- Stops a shaft encoder's body from turning, yet lets it follow the shaft's run-out and heat growth.
- Datum: shaft axis, x and y across it.
- Fixed side: two posts at x = ±13.6, M2 threads, standing 3 mm off the bearing shield.
- Encoder side: two feet at y = ±10.9, 5 mm across, M2 threads, 1.5 mm high. Posts and feet meet the part from opposite sides, in one plane.
- The encoder's 9 mm hub turns in the middle. Behind each post its body has a slot right through, 5.4 mm wide, for the screw's head and the driver.
- Room: 16.2 mm radius, but for the winding sensor's leads, which cross the part's plane at x = 12, y = -7 in a sleeve 3.4 mm across.
- Run-out 0.01 mm at up to 8000 rpm; side force below 1 N. Turning must be held as stiffly as possible, since it reads as an angle error.
- 12,000 a year.

The part has to be soft in x and y but stiff in rotation, and flat enough to fit between posts and feet. I blank it in one stroke from 0.3 mm hard 301 strip, with no bends to spoil its accuracy.

A floating link surrounds the hub: a ring of 10.4 mm bore with a diagonal bar. Two beams along y join it to the posts, and two along x join it to the encoder's feet. Each pair bends one way, so together they allow any sideways movement. The bar slants so that the beams keep clear of the sensor's leads. Other face up, a beam would run into their sleeve, so the fixture for the foot screws must take the part one way up only.

A beam is 0.6 mm wide with about 7 mm free. Its stiffness, 12EI/L³, is 36 N/mm, so a pair gives 72 N/mm: 0.7 N for 0.01 mm of run-out. Turning pulls and pushes the beams lengthways, where they are far stiffer; I estimate 170 N·m a radian, to be tested. The beams' roots have 0.4 mm radii against fatigue.

The model, in CadQuery:

```python
"""Torque arm."""

import cadquery as cq

POST_AT = 13.6
ARM_T = 0.3
ARM_RING, ARM_BAR = (10.4, 14.4), 1.8  # the link round the hub
ARM_BEAM, ARM_R = 0.6, 0.4
ARM_EYE_AT, ARM_EYE_D, ARM_HOLE_D = 10.9, 5, 2.2
POSTS = [(-POST_AT, 0), (POST_AT, 0)]
ARM_EYES = [(0, -ARM_EYE_AT), (0, ARM_EYE_AT)]


def is_corner(edge):
    c = edge.Center()
    return min(abs(abs(c.x) - POST_AT), abs(c.x), abs(c.y)) > 1e-3


def make_torque_arm():
    """Two thin beams run from the posts to a floating link, and two more, square to them, on to the encoder.

    It gives 0.01 sideways for 0.7 N, and holds 170 N m a radian against turning.
    """
    corner = ARM_EYE_AT + ARM_BEAM / 2
    inner = corner - ARM_BEAM

    diagonal = cq.Workplane("XY").transformed(rotate=(0, 0, 45))
    square = cq.Workplane("XY").rect(2 * corner, 2 * corner).extrude(ARM_T)
    bar = diagonal.rect(3 * corner, ARM_BAR).extrude(ARM_T).intersect(square)
    link = bar.union(diagonal.circle(ARM_RING[1] / 2).extrude(ARM_T))

    beams = (
        cq.Workplane("XY")
        .polyline([(inner, 0), (corner, 0), (corner, corner), (0, corner), (0, inner), (inner, inner)])
        .close()
        .extrude(ARM_T)
    )
    post = (
        cq.Workplane("XY")
        .moveTo(inner, -ARM_EYE_D / 2)
        .lineTo(POST_AT, -ARM_EYE_D / 2)
        .threePointArc((POST_AT + ARM_EYE_D / 2, 0), (POST_AT, ARM_EYE_D / 2))
        .lineTo(inner, ARM_EYE_D / 2)
        .close()
        .extrude(ARM_T)
    )
    eye = cq.Workplane("XY").moveTo(0, ARM_EYE_AT).circle(ARM_EYE_D / 2).extrude(ARM_T)
    side = beams.union(post).union(eye)

    return (
        link.union(side)
        .union(side.rotate((0, 0, 0), (0, 0, 1), 180))
        .edges("|Z")
        .filter(is_corner)
        .fillet(ARM_R)
        .faces(">Z")
        .workplane(origin=(0, 0, 0))
        .hole(ARM_RING[0])
        .pushPoints(POSTS + ARM_EYES)
        .hole(ARM_HOLE_D)
    )


result = make_torque_arm()
```
